Operators see and touch the left end of our measuring machine's beam, so it needs a closing cover.

Datum: y from the quill axis, z from the beam's underside, and depth from the cover's outer face. A pleated bellows, which wraps the beam from y = 6 to 364 and up to z = 227, ends against the inside of this cover and is held there by hook-and-loop tape. Its first pleats should be hidden.

Behind the end wall stands a bracket with M4 threads at y = 71 and 221, z = 25 and 110. The support leg comes up from below, between y = 46 and 226; its top is at z = 0, and its nearest face lies 6 mm behind the cover's outer face. The joint between leg and beam should not show from the end.

There is no load but knocks and the bellows' light pull. It must come off for service with the bellows in place. 120 a year.

The cover is a shallow tray, open toward the beam and at the bottom, where the leg comes through. An end wall carries three folded sides: front, top and rear. Each is 41 mm deep, so the bellows' flange and first pleats vanish inside.

Outside it measures 368 × 241 mm. In 2 mm sheet this leaves 2 mm to the bellows at the front and top and 4 mm at the rear, so the cloth doesn't rub and the cover slides off along the beam.

The lower edge hangs 10 mm below the beam's underside and hides the joint on the leg. The end wall passes the leg with 4 mm to spare.

Four 4.5 mm holes match the bracket's threads, and the cover is free once four screws are out and the tape is peeled. DC01 folds cleanly and takes powder coating well. It is laser-cut and bent on the brake; the two upper corners stay as narrow open seams. Hands touch the rim, so its cut edges are broken by 0.3 mm.

The model, in build123d:

```python
"""Left beam cap."""

import math
from collections import defaultdict, namedtuple
from functools import cache
from build123d import *

UP = (0, 0, 1)
COVER_T = 2
EDGE_BREAK = 0.3  # on the cut edges of large panels that a hand meets
CAP_DEPTH = 41
CAP_FRONT = 2
CAP_REAR = 370
CAP_TOP = 231
CAP_BOTTOM = (-10, 1)
CAP_SCREWS = [(y, z) for y in (71, 221) for z in (25, 110)]
CLEAR = {3: 3.4, 4: 4.5, 5: 5.5, 6: 6.6, 8: 9, 10: 11}
Bore = namedtuple("Bore", "kind d depth way at pitch blind")


def rod(d, length, way=UP, at=((0, 0, 0),), mode=Mode.ADD):
    """Round bars that start at each point."""
    add([Solid.make_cylinder(d / 2, length, Plane(p, z_dir=way)) for p in at], mode=mode)


def drill(piece, d, depth, way, at, kind="drill", pitch=0, blind=False):
    """Holes from each mouth along way. They are listed on the piece, for its threads and its programs."""
    if not hasattr(piece, "bores"):
        piece.bores, piece.blank = [], piece.part
    piece.bores += [Bore(kind, d, depth, Vector(way), Vector(p), pitch, blind) for p in at]
    rod(d, depth, way, at, Mode.SUBTRACT)


def thread(d, pitch, start, end, male=True):
    return {"male": male, "d": d, "pitch": pitch, "from": list(start), "to": list(end)}


def done(piece, *threads):
    """The finished solid, with its list of holes and threads."""
    part = piece.part
    part.bores, part.blank, part.as_cut = getattr(piece, "bores", []), getattr(piece, "blank", part), getattr(piece, "as_cut", None)
    part.threads = [*threads, *(thread(b.d, b.pitch, b.at, b.at + b.way * b.depth, False) for b in part.bores if b.kind == "tap")]
    return part


def folded(panels, t, bends):
    """Sheet metal from the corner points of its outside faces. bends: pairs of panels, bent at a radius of t;
    other edges that two panels share are corner seams, left slightly open."""
    panels = [[Vector(p) for p in panel] for panel in panels]
    sides = [list(zip(panel, panel[1:] + panel[:1])) for panel in panels]
    normals = [sum((a.cross(b) for a, b in rim), Vector()).normalized() for rim in sides]

    def shared(i, j):
        for m, (a, b) in enumerate(sides[i]):
            for n, (c, d) in enumerate(sides[j]):
                along = (b - a).normalized()
                spots = sorted((p - a).dot(along) for p in (c, d))
                if max((p - a).cross(along).length for p in (c, d)) < 1e-3 and min(spots[1], (b - a).length) - max(spots[0], 0) > 1:
                    return m, n, along.dot(d - c) < 0

    def inward(i, m):
        return normals[i].cross(sides[i][m][1] - sides[i][m][0]).normalized()

    # The metal lies on the hollow side of the first bend
    into = {bends[0][0]: math.copysign(1, normals[bends[0][0]].dot(inward(bends[0][1], shared(*bends[0])[1])))}
    for i, j in bends:
        into[j] = into[i] if shared(i, j)[2] else -into[i]
    depth = [normals[i] * into[i] for i in range(len(panels))]
    back, hollow = defaultdict(float), {}
    for i, j in ((i, j) for i in range(len(panels)) for j in range(len(panels)) if i != j and shared(i, j)):
        m, n, _ = shared(i, j)
        half = math.tan(math.radians(depth[i].get_angle(depth[j])) / 2)
        hollow[i, j] = depth[i].dot(inward(j, n)) > 0
        back[i, m] = (t + t * hollow[i, j]) * half if (i, j) in bends or (j, i) in bends else t * half + 0.2
    trimmed = []
    for i, panel in enumerate(panels):
        corners = []
        for m, p in enumerate(panel):
            before = (m - 1) % len(panel)
            u, v, a, b = inward(i, before), inward(i, m), back[i, before], back[i, m]
            c = u.dot(v)
            corners.append(p + (u * (a - b * c) + v * (b - a * c)) / (1 - c * c))
        trimmed.append(corners)
    solids = [Solid.extrude(Face(Wire.make_polygon(corners)), way * t) for corners, way in zip(trimmed, depth)]
    for i, j in bends:
        m, n, _ = shared(i, j)
        start, along = trimmed[i][m], (sides[i][m][1] - sides[i][m][0]).normalized()
        spans = []
        for k, e in ((i, m), (j, n)):
            ends = []
            for corner, neighbour in ((e, e - 1), (e + 1, e + 1)):
                relief = t if back[k, neighbour % len(panels[k])] else 0
                ends.append(((trimmed[k][corner % len(panels[k])] - start).dot(along), relief))
            (low, low_relief), (high, high_relief) = sorted(ends)
            spans.append((low + low_relief, high - high_relief))
        a, b = start + along * max(s[0] for s in spans), start + along * min(s[1] for s in spans)
        centre = a + depth[i] * (2 * t if hollow[i, j] else -t)
        edge = Face(Wire.make_polygon([a, b, b + depth[i] * t, a + depth[i] * t]))
        solids.append(Solid.revolve(edge, depth[i].get_angle(depth[j]), Axis(centre, depth[i].cross(depth[j]))))
    return solids[0].fuse(*solids[1:], tol=1e-4).clean()


def break_rim(piece, t):
    """Chamfers the outline of a sheet on both sides; on a folded one, from bend to bend. The piece keeps its shape as cut, for the laser."""
    piece.as_cut = piece.part
    skins = [face for face in piece.faces().filter_by(GeomType.PLANE) if face.area > t * face.outer_wire().length]
    if len(skins) == 2:
        chamfer([edge for skin in skins for edge in skin.outer_wire().edges()], EDGE_BREAK)
        return
    bends = {edge for face in piece.faces().filter_by(GeomType.CYLINDER) for edge in face.edges()}
    wedges = []
    for skin in skins:
        for edge in (edge for edge in skin.outer_wire().edges() if edge not in bends and edge.length > 2 * t):
            start, along, down = edge @ 0, edge @ 1 - edge @ 0, -skin.normal_at() * EDGE_BREAK
            inward = down.cross(along.normalized())
            inward *= 1 if skin.is_inside(edge @ 0.5 + inward) else -1
            wedges.append(Solid.extrude(Face(Wire.make_polygon([start, start + inward, start + down])), along))
    add(wedges, mode=Mode.SUBTRACT)


def beam_cap(s):
    """At the left (-1) or right (1) end; x = 0 on its outer face."""
    low, x = CAP_BOTTOM[s > 0], -s * CAP_DEPTH
    rim = [(CAP_FRONT, low), (CAP_FRONT, CAP_TOP), (CAP_REAR, CAP_TOP), (CAP_REAR, low)]
    with BuildPart() as cap:
        add(folded([[(0, *p) for p in rim], *([(0, *a), (0, *b), (x, *b), (x, *a)] for a, b in zip(rim, rim[1:]))], COVER_T, [(0, 1), (0, 2), (0, 3)]))
        drill(cap, CLEAR[4], COVER_T, (-s, 0, 0), [(0, y, z) for y, z in CAP_SCREWS])
        break_rim(cap, COVER_T)
    return done(cap)


@cache
def make_left_beam_cap():
    return beam_cap(-1)


result = make_left_beam_cap()
```
